- This part closes the front of a caster housing on a powered wheelchair and carries its lamp.
- Datum: the axis and lower end of the upright head tube, which is 50 in diameter and 62 long.
- Two side plates, 2 thick, have inner faces 50 apart. Their front edges stand 27 ahead of the axis and run from 2 below the datum to 161 above.
- Lamp: 54 in diameter, 35 g, on an M8 stud 13 long. Its centre is 84 above the datum and it faces forward. A lock nut 9.2 high goes on behind.
- Knocks from feet and door frames; rain and salt.
- Yearly need: 600.

A flat plate does this, since the side plates already give the housing its depth. It is 2 mm S235, laser-cut, welded between the side plates and to the front of the head tube, then coated.

It is 50 wide and 163 high, so it fills the opening and finishes flush with the side plates' front edges. The 2 mm thickness also suits the lamp: plate and lock nut take 11.2 of the stud's 13 mm.

The lamp hole is 9 mm, 84 above the tube's lower end. The 54 mm lamp then covers the plate's width and both side plate edges. Above it is a 38 × 26 window with 4 mm corners, whose lower edge stays 10 mm clear of the lamp.

The part in build123d (millimetres):

```python
"""Housing front.

y is the height above the floor: the head tube's lower end is at y = 262, and its axis is in line with x = 0.
The front face lies on z = 0, and z points back toward the tube.
"""

import math
from build123d import *

CLEAR = {3: 3.4, 4: 4.5, 5: 5.5, 6: 6.6, 8: 9, 10: 11}
HEAD_D = 50
HEAD_Z = 262
CHEEK_T = 2
HOUSING_TOP = 423
LAMP_Z = 346
CUT = Mode.SUBTRACT


def outline(*corners, r=0, mode=Mode.ADD):
    """A polygon of the open sketch; a corner is (x, y), rounded by r, or (x, y, its own radius)."""
    edges, ends = [], []
    for before, corner, after in zip(corners[-1:] + corners[:-1], corners, corners[1:] + corners[:1]):
        p, radius = Vector(*corner[:2]), corner[2] if len(corner) > 2 else r
        u, v = (Vector(*before[:2]) - p).normalized(), (Vector(*after[:2]) - p).normalized()
        half = math.acos(u.dot(v)) / 2
        ends.append((p + u * radius / math.tan(half), p + v * radius / math.tan(half)))
        if radius:
            edges.append(Edge.make_three_point_arc(ends[-1][0], p + (u + v).normalized() * radius * (1 / math.sin(half) - 1), ends[-1][1]))
    edges += [Edge.make_line(a[1], b[0]) for a, b in zip(ends, ends[1:] + ends[:1]) if (a[1] - b[0]).length > 1e-6]
    face = Face(Wire(edges))
    add(face if face.normal_at().Z > 0 else -face, mode=mode)


def discs(d, *centres, mode=Mode.ADD):
    with Locations(*centres):
        Circle(d / 2, mode=mode)


def holes(d, *centres):
    discs(d, *centres, mode=CUT)


with BuildPart() as part:
    with BuildSketch():
        outline((-HEAD_D / 2, HEAD_Z - 2), (HEAD_D / 2, HEAD_Z - 2), (HEAD_D / 2, HOUSING_TOP), (-HEAD_D / 2, HOUSING_TOP))
        with Locations((0, HOUSING_TOP - 27)):
            RectangleRounded(38, 26, 4, mode=CUT)
        holes(CLEAR[8], (0, LAMP_Z))
    extrude(amount=CHEEK_T)

result = part.part
```
